This board closes the top of a clockwork figure's box, carries the figure and holds the movement beneath it; 500 are needed a year, for heated rooms. Measured from the box's centre at the level of the wall tops (x to the left, y to the rear), the walls are 90 x 130 mm outside and 76 x 118 inside, and the board is glued to them. The movement's feet bear 3 mm below that level, with 2 mm screws at x 12.2 and 29.6, y ±51.5. On top stand two legs, with 2 mm screws at x ±22.5, y 27.5 and 37.5, and two 3 mm posts at x ±28, y 22.5, sunk 5 mm. In front of them a pulpit is glued on, over x ±38.5, y -54 to 3. All the screws enter 5 mm. Three wires rise through the board and sweep x -5.4 to 5.9, y 10 to 36; during assembly they come up 6 mm further toward -x. A hand may push the figure with 5 N, 180 mm above the board.

The board has to locate on the walls, hold short screws from both faces and let the wires through. I saw it from walnut and rout both faces. A 5 mm plate covers the wall tops, and a tongue of 75 x 117.9 mm drops 3 mm inside them with 0.5 mm of room at each side and 0.05 mm at each end. Between winter and summer in a heated room, walnut's moisture changes by about 4 points, and 76 mm across the grain by about 0.8 mm; with only 0.05 mm at each side and glued all round, the board would split or force the side walls apart. So the grain runs from front to rear, and the board is centred and glued only to the middle 20 mm of the front and rear walls: each side then moves by about 0.4 mm, within its 0.5 mm of room. The pulpit is glued on across 77 mm, so the grain of its base must run the same way, or it would hold the board just as fast.

Plate and tongue together make the middle 8 mm thick, so 1.4 mm pilot holes 5 mm deep don't break through. The post holes are 3.1 mm wide and 5.5 deep, which leaves 2.5 mm of wood. The push gives 900 N mm at the legs, about 31 N on each of the two most loaded screws.

The opening is 26 x 32 mm, centred at y 24. Its width comes from assembly: with the wires 6 mm off to one side, 1.6 mm is still free. The upper edge is rounded to 3 mm and the upright corners to 1 mm.

CAD program (build123d, mm):

```python
"""Deck. z = 0 is its top."""

from build123d import *

BOX_W, BOX_D = 90, 130
WALL_TOP, DECK_Z, DECK_ROUND, BOX_CORNER = 84.5, 89.5, 3, 1
END_T = 6
SIDE_T = 7
DECK_TONGUE = 3
WOOD_FIT = 0.1
WOOD_SWELL = 1  # the tongue's room across the grain, which runs along y; glue only the middle 20 of the front and rear walls
ROOM_X, ROOM_Y, CEILING = BOX_W / 2 - SIDE_T, BOX_D / 2 - END_T, WALL_TOP - DECK_TONGUE
DECK_SLOT_W, DECK_SLOT_L, DECK_SLOT_Y, DECK_SLOT_R = 26, 32, 24, 3.5
PILOT_D = 1.4
FOOT_SCREW_L = 6
SHEET = 1
SLIP = 0.1
PLATE_T = 1.2
PLATE_GAP = 25
NEAR_OUT = 7.2  # x of the outer face of the first of the movement's two plates
NEAR_IN = NEAR_OUT + PLATE_T
FAR_IN = NEAR_IN + PLATE_GAP
FAR_OUT = FAR_IN + PLATE_T
PILLAR_Y = 41
FOOT_FROM = 6
FOOT_TO = 15
FOOT_SCREW_IN = 6
FOOT_SCREWS = [(x, s * (PILLAR_Y + (FOOT_FROM + FOOT_TO) / 2)) for x in (NEAR_OUT - SHEET + FOOT_SCREW_IN, FAR_OUT + SHEET - FOOT_SCREW_IN) for s in (-1, 1)]
LEG_OUT = 28.5
LEG_Y = 32.5
LEG_W = 17
LEG_SCREWS = [(sx * (LEG_OUT - 6), LEG_Y + sy * 5) for sx in (-1, 1) for sy in (-1, 1)]
LEG_POST_D = 3
LEG_POST_SUNK = 5
LEG_POSTS = [(sx * (LEG_OUT - SHEET / 2), LEG_Y - (LEG_W + LEG_POST_D) / 2) for sx in (-1, 1)]

with BuildPart() as deck:
    Box(BOX_W, BOX_D, DECK_Z - WALL_TOP, align=(Align.CENTER, Align.CENTER, Align.MAX))
    fillet(deck.edges().group_by(Axis.Z)[-1], DECK_ROUND)
    with BuildSketch():
        RectangleRounded(BOX_W, BOX_D, BOX_CORNER)
    extrude(amount=DECK_Z, both=True, mode=Mode.INTERSECT)
    Box(2 * ROOM_X - WOOD_SWELL, 2 * ROOM_Y - WOOD_FIT, DECK_Z - CEILING, align=(Align.CENTER, Align.CENTER, Align.MAX))
    with BuildSketch():
        with Locations((0, DECK_SLOT_Y)):
            RectangleRounded(DECK_SLOT_W, DECK_SLOT_L, DECK_SLOT_R)
    extrude(amount=CEILING - DECK_Z, mode=Mode.SUBTRACT)
    with Locations(*LEG_SCREWS):
        Hole(PILOT_D / 2, FOOT_SCREW_L - SHEET)
    with Locations(*LEG_POSTS):
        Hole((LEG_POST_D + SLIP) / 2, LEG_POST_SUNK + 0.5)
    with Locations(*[(x, y, CEILING - DECK_Z) for x, y in FOOT_SCREWS]):
        Hole(PILOT_D / 2, FOOT_SCREW_L - SHEET)

result = deck.part
```
